We need the fixed ring of a planetary gearhead, which also has to hold the output bearings in line. All positions are behind the mounting face. Three right-handed planets (45 teeth, normal module 0.6, 20° pressure angle, 15° helix, 18 mm wide) run centred at 55, with pins 19.57 mm from the axis; the ring has 108 teeth. Bearing 35 x 62 x 14 starts at 18 and bearing 55 x 80 x 13 at 70, back to back. The aluminium housing is bored 78 mm from 14 to 62, then 85 mm. It holds a 4 x 10 mm pin, 38.8 mm above the axis, from 14.5. The front plate brings six M3 screws on a 68 mm circle, 4.6 mm deep, and a 3 mm dowel 35 mm below the axis. Peak reaction is 31 N m, with 2.4 kN on the front bearing, at up to 100 °C. Our hobber can't cut inner teeth, and we can't grind flanks. 600 a year.

One steel sleeve from 14 to 83 carries the teeth and both bearing seats. It grows with the bearings, so fits and preload hold when the aluminium warms.

The outside is 78.1 mm for a 0.1 mm shrink fit. At 100 °C, 80 K above room temperature, that eases by 78 × 11.6e-6 × 80 = 0.07 mm, so a keyway for the pin takes the torque too. Behind 62 the sleeve widens to 84.8 mm; this step seats on the housing's shoulder and leaves a 2.4 mm wall round the rear bearing.

Tooth pressure at peak is only about 270 MPa, so 42CrMo4 at 30 HRC will do, and no quenching distorts flanks that we couldn't grind. It is turned from tube, and the gaps are shaped one by one on the lathe. A 69.4 mm groove in front of the teeth lets the tool run out. An 0.8 mm chamfer at their rear helps the planets in.

CAD program (CadQuery, mm):

```python
"""Ring gear; its z runs toward the rear from the middle of the mesh, 55 mm behind the mounting face, and its y points up."""

import math
import cadquery as cq

SHRINK = 0.1  # steel in aluminium: goes in with the housing at 150 C; heat eases the fit, so the ring is also keyed
FLOAT = 0.012
BREAK, LEAD_IN, WIDE_LEAD_IN = ("chamfer", 0.3), ("chamfer", 0.5), ("chamfer", 1)
PITCH = {2.5: 0.45, 3: 0.5, 4: 0.7, 5: 0.8, 8: 1.25, 10: 1.5, 35: 1.5}
TAP_DRILL = {2.5: 2.05, 3: 2.5, 4: 3.3, 5: 4.2, 8: 6.8, 10: 8.5}
DOWEL_HOLE = 3.2
DOWEL_ROOM = 4
FRONT_BEARING, CARRIER_BEARING = (35, 62, 14), (55, 80, 13)
FRONT_SEAT, CARRIER_SEAT = (size[1] + FLOAT for size in (FRONT_BEARING, CARRIER_BEARING))
FRONT_BEARING_AT = 18
CARRIER_BEARING_AT = 70
FRONT_SEAT_END_AT, CLIP_AT = FRONT_BEARING_AT + FRONT_BEARING[2], CARRIER_BEARING_AT + CARRIER_BEARING[2]
MODULE, HELIX, PRESSURE_ANGLE, BACKLASH = 0.6, 15, 20, 0.025
ADDENDUM, DEDENDUM = MODULE, 1.25 * MODULE
RING_TEETH = 108
FACE_MODULE = MODULE / math.cos(math.radians(HELIX))
MESH_AT = 55
GEAR_W = 20
GEAR_AT = MESH_AT - GEAR_W / 2
RING_TIP = FACE_MODULE * RING_TEETH - 2 * ADDENDUM
TOOTH_LEAD_IN = ("chamfer", 0.8)
RING_AT = 14
PLATE_SCREW_PCD, PLATE_SCREWS, PLATE_SCREW, PLATE_SCREW_DEPTH = 68, 6, (3, 8), 6  # at 0.6 N m they clamp the housing between the plate's flange and the ring's shoulder
PLATE_DOWEL = (0, -35)
RING_SEAT, RING_STEP_AT, SKIRT_D, SKIRT_ABUTMENT_D = 78, 62, 84.8, 74
RING_D = RING_SEAT + SHRINK
RUN_OUT_D, RUN_OUT_AT, RING_ABUTMENT_D = 69.4, FRONT_SEAT_END_AT + 2, 56
KEY_PIN_D = 4
RING_KEYWAY_W, RING_KEYWAY_L, RING_KEYWAY_FLOOR, RING_KEYWAY_R = 4.05, 13, 36.7, 0.5
RING_FRONT = RING_AT - MESH_AT
RING_OUTSIDE, RING_REAR_BORE, RING_RUN_OUT, RING_FRONT_BORE = ([(d, at - MESH_AT, *edge) for d, at, *edge in profile] for profile in (
    [(RING_D, RING_AT, WIDE_LEAD_IN), (RING_D, RING_STEP_AT), (SKIRT_D, RING_STEP_AT, LEAD_IN), (SKIRT_D, CLIP_AT, BREAK)],
    [(CARRIER_SEAT, CLIP_AT, LEAD_IN), (CARRIER_SEAT, CARRIER_BEARING_AT), (SKIRT_ABUTMENT_D, CARRIER_BEARING_AT, BREAK),
     (SKIRT_ABUTMENT_D, GEAR_AT + GEAR_W, ("fillet", 0.8)), (RING_TIP, GEAR_AT + GEAR_W, TOOTH_LEAD_IN)],
    [(RING_TIP, GEAR_AT), (RUN_OUT_D, GEAR_AT), (RUN_OUT_D, RUN_OUT_AT)],
    [(RING_ABUTMENT_D, RUN_OUT_AT), (RING_ABUTMENT_D, FRONT_SEAT_END_AT, BREAK), (FRONT_SEAT, FRONT_SEAT_END_AT), (FRONT_SEAT, RING_AT, LEAD_IN)]))


def polar(radius, angle):
    return radius * math.cos(math.radians(angle)), radius * math.sin(math.radians(angle))


def bolt_circle(pcd, count=4, start=45):
    return [polar(pcd / 2, start + 360 * k / count) for k in range(count)]


PLATE_HOLES = bolt_circle(PLATE_SCREW_PCD, PLATE_SCREWS, 0)


def half_section(profile):
    """The half section of a turned piece, with its edges broken."""
    points = [(d / 2, z) for d, z, *_ in profile]
    section = cq.Sketch().polygon(points + points[:1])
    for d, z, (kind, size) in (corner for corner in profile if len(corner) == 3):
        section.vertices(cq.selectors.NearestToPointSelector((d / 2, z, 0)))
        (section.chamfer if kind == "chamfer" else section.fillet)(size)
        section.reset()
    return section


def drilled_depth(thread, depth):
    return depth + 2 * PITCH[thread]


def plain_holes(points, diameter, depth):
    """Cutters for holes in the front face."""
    return cq.Workplane("XY", origin=(0, 0, RING_FRONT)).pushPoints(points).circle(diameter / 2).extrude(depth)


def lead(teeth):
    return math.pi * FACE_MODULE * teeth / math.tan(math.radians(HELIX))


def twist(teeth, length):
    return 360 * length / lead(teeth)


def half_tooth(teeth, radius, thinned):
    """Half the angle that an involute tooth spans at this radius."""
    pitch_d = FACE_MODULE * teeth
    at_pitch = math.atan(math.tan(math.radians(PRESSURE_ANGLE)) / math.cos(math.radians(HELIX)))
    here = math.acos(min(1, pitch_d / 2 * math.cos(at_pitch) / radius))
    return math.degrees((math.pi * FACE_MODULE / 2 - thinned) / pitch_d + math.tan(at_pitch) - at_pitch - math.tan(here) + here)


def helical_teeth(teeth, hand, start, end, tip=ADDENDUM, root=DEDENDUM, thinned=BACKLASH):
    """A solid helical gear; at z = 0 a tooth lies on +x."""
    pitch_r, edges = FACE_MODULE * teeth / 2, []
    flank = [(r, half_tooth(teeth, r, thinned)) for r in (pitch_r - root, pitch_r - root / 2, pitch_r, pitch_r + tip)]
    root_r, root_half = flank[0]
    for k in range(teeth):
        middle = 360 * k / teeth + hand * twist(teeth, start)
        rising = [cq.Vector(*polar(r, middle - half), start) for r, half in flank]
        falling = [cq.Vector(*polar(r, middle + half), start) for r, half in flank[::-1]]
        next_root = cq.Vector(*polar(root_r, middle + 360 / teeth - root_half), start)
        edges += [cq.Edge.makeSpline(rising), cq.Edge.makeLine(rising[-1], falling[0]),
                  cq.Edge.makeSpline(falling), cq.Edge.makeLine(falling[-1], next_root)]
    return cq.Solid.extrudeLinearWithRotation(
        cq.Wire.assembleEdges(edges), [], cq.Vector(0, 0, start), cq.Vector(0, 0, end - start), hand * twist(teeth, end - start))


keyway = (
    cq.Workplane(cq.Plane(origin=(0, RING_KEYWAY_FLOOR, RING_FRONT), xDir=(0, 0, 1), normal=(0, 1, 0)))
    .slot2D(2 * RING_KEYWAY_L, RING_KEYWAY_W)
    .extrude(KEY_PIN_D)
    .edges("<Y")
    .fillet(RING_KEYWAY_R)
)
ring = (
    cq.Workplane("XZ")
    .placeSketch(half_section(RING_OUTSIDE + RING_REAR_BORE + RING_RUN_OUT + RING_FRONT_BORE))
    .revolve(360, (0, 0, 0), (0, 1, 0))
    .cut(keyway)
    .cut(plain_holes(PLATE_HOLES, PLATE_SCREW[0], PLATE_SCREW_DEPTH))
    .cut(plain_holes(PLATE_HOLES, TAP_DRILL[PLATE_SCREW[0]], drilled_depth(PLATE_SCREW[0], PLATE_SCREW_DEPTH)))
    .cut(plain_holes([PLATE_DOWEL], DOWEL_HOLE, DOWEL_ROOM))
    .cut(helical_teeth(RING_TEETH, 1, -GEAR_W / 2 - 1, GEAR_W / 2 + 1, DEDENDUM, ADDENDUM + 0.1, -BACKLASH), clean=False)
)

result = ring
```
